We need a filler for the side rails of a hand truck, which are open channels 27 mm wide and 18 deep, with edges 4 mm thick. One design must serve two stations on each rail. Lengths count from the station's centre, depths from the channel's floor.

- Pivot station: M8 bolts at ±43.5, each in a steel bush 12.7 across and 12 long that stands on the floor and carries a 13 mm lock nut. At the centre passes a stud, 16 mm thick up to depth 1, with a cone that ends in a 13 mm neck at depth 4. Its washer, 20 across, turns at depth 12.8 under a 16 mm nut, which needs a socket.
- Latch station: M6 bolts at ±25, each in a steel bush 9.5 across and 23 long. A sheet cheek is clamped on at depth 23, 5 mm beyond the channel's edges.

The bushes take the squeeze; the filler places them, stops the M8 nuts turning and backs the cheek. At the pivot, a crossbar begins 62 mm from the centre. Yearly need: 80,000. Outdoor use.

At 80,000 a year, one moulding with both hole patterns is cheaper than two kinds. PA6 is tough and doesn't rust.

The body is 26.6 mm wide for the 27 mm channel. The block is 114 mm long, which covers the outer nuts and stays 5 mm short of the crossbar. A shoulder as wide as the rail, 35 mm, covers the channel's edges. It stops 0.3 mm above them, so that the block seats on the channel's floor.

It is cored from both sides to walls of 2 to 2.8 mm, since a solid block would sink and cool slowly. Round the socket and at the hexagons' corners the walls are thinner, 1.3 mm at the least. A 2.4 mm rib joins the bosses at the bolt places. Draft is 0.6 to 1°.

Hexagon pockets, 13.2 mm across flats at ±43.5, hold the M8 nuts and let the bushes in. The bush holes have 0.2 mm of play. The centre is open to 22.8 mm for washer and socket, and its 13.4 mm hole clears the stud's neck.

The part in CadQuery (millimetres):

```python
"""Block. Lies along y, its open face on z = 0; z runs into the rail's channel, whose floor is at z = 23 (depth = 23 - z)."""

import math

import cadquery as cq

RAIL_X, RAIL_W, RAIL_D = 152.5, 25, 35  # outer face, width, depth
FLANGE, WEB_BACK = 4, 7  # WEB_BACK: the channel's floor, from the outer face
CHANNEL = RAIL_D - 2 * FLANGE
STUD_NECK = 13
STUD_CONE = 3
PLATE_BOLT, CATCH_BOLT = 43.5, 25
BLOCK_L, BLOCK_PROUD, BLOCK_FLOOR, BLOCK_WALL = 114, 5, 11, 2.8
PLATE_BUSH, CATCH_BUSH = (12.7, 2.1), (9.525, 1.5)  # diameter and wall; steel bushes take the bolts' squeeze off the nylon
BLOCK_X = RAIL_X - RAIL_W - BLOCK_PROUD
BLOCK_H, BLOCK_SHOULDER = RAIL_X - WEB_BACK - BLOCK_X, BLOCK_PROUD - 0.3

shoulder, body, back = BLOCK_SHOULDER, CHANNEL - 0.4, BLOCK_FLOOR + BLOCK_WALL
bolts = [((0, s * pitch), af, bush[0]) for pitch, af, bush in ((PLATE_BOLT, 13, PLATE_BUSH), (CATCH_BOLT, 10, CATCH_BUSH)) for s in (-1, 1)]


def level(z):
    return cq.Workplane("XY", origin=(0, 0, z))


def rounded(width, length, radius):
    return cq.Sketch().rect(width, length).vertices().fillet(radius)


block = level(shoulder).placeSketch(rounded(RAIL_D, BLOCK_L, 2)).extrude(-shoulder, taper=1)
block = block.union(
    level(shoulder).placeSketch(rounded(body, BLOCK_L - 0.4, 2)).extrude(BLOCK_H - shoulder, taper=0.6)
)
block = block.cut(
    level(0)
    .placeSketch(rounded(RAIL_D - 2 * BLOCK_WALL, BLOCK_L - 2 * BLOCK_WALL + 0.6, 1))
    .extrude(shoulder - BLOCK_WALL, taper=1)
)
for face, depth in ((0, BLOCK_FLOOR), (BLOCK_H, back - BLOCK_H)):  # cored from both sides
    block = block.cut(
        level(face)
        .placeSketch(rounded(body - 2 * BLOCK_WALL + 0.6, BLOCK_L - 2 * BLOCK_WALL, 1.5))
        .extrude(depth, taper=0.6)
    )

for place, af, _ in bolts:  # bosses round the hexagons
    block = block.union(
        level(BLOCK_FLOOR).moveTo(*place).circle(af / 2 + BLOCK_WALL).extrude(-BLOCK_FLOOR, taper=0.6)
    )
rib = -BLOCK_FLOOR + shoulder - BLOCK_WALL + 0.5
block = block.union(level(BLOCK_FLOOR).rect(2.4, BLOCK_L - 3).extrude(rib, taper=0.6))
block = block.union(level(BLOCK_FLOOR).circle(body / 2 - 0.4).extrude(rib, taper=0.6))

for place, _, bush in bolts:  # bolt bosses
    block = block.union(
        level(back).moveTo(*place).circle(bush / 2 + 2.4).extrude(BLOCK_H - back, taper=0.6)
    )
block = block.union(  # ends short of the stud's cone
    level(back).circle(STUD_NECK / 2 + 2.4).extrude(BLOCK_H - back - STUD_CONE - 1.5, taper=0.6)
)

# traps for the M8 nuts, ways in for the M6 bolts' bushes, and room for a socket
draft = BLOCK_FLOOR * math.tan(math.radians(0.6))
for place, af, _ in bolts:
    block = block.cut(
        level(0)
        .moveTo(*place)
        .polygon(6, (af + 0.2 + 2 * draft) / math.cos(math.pi / 6))
        .extrude(BLOCK_FLOOR, taper=0.6)
    )
block = block.cut(level(0).circle(11.4 + draft).extrude(BLOCK_FLOOR, taper=0.6))

for place, _, bush in bolts:
    block = block.cut(
        level(BLOCK_FLOOR).moveTo(*place).circle(bush / 2 + 0.1).extrude(BLOCK_H - BLOCK_FLOOR, taper=-0.6)
    )
block = block.cut(
    level(BLOCK_FLOOR).circle(STUD_NECK / 2 + 0.2).extrude(BLOCK_H - BLOCK_FLOOR, taper=-0.6)
)

result = block
```
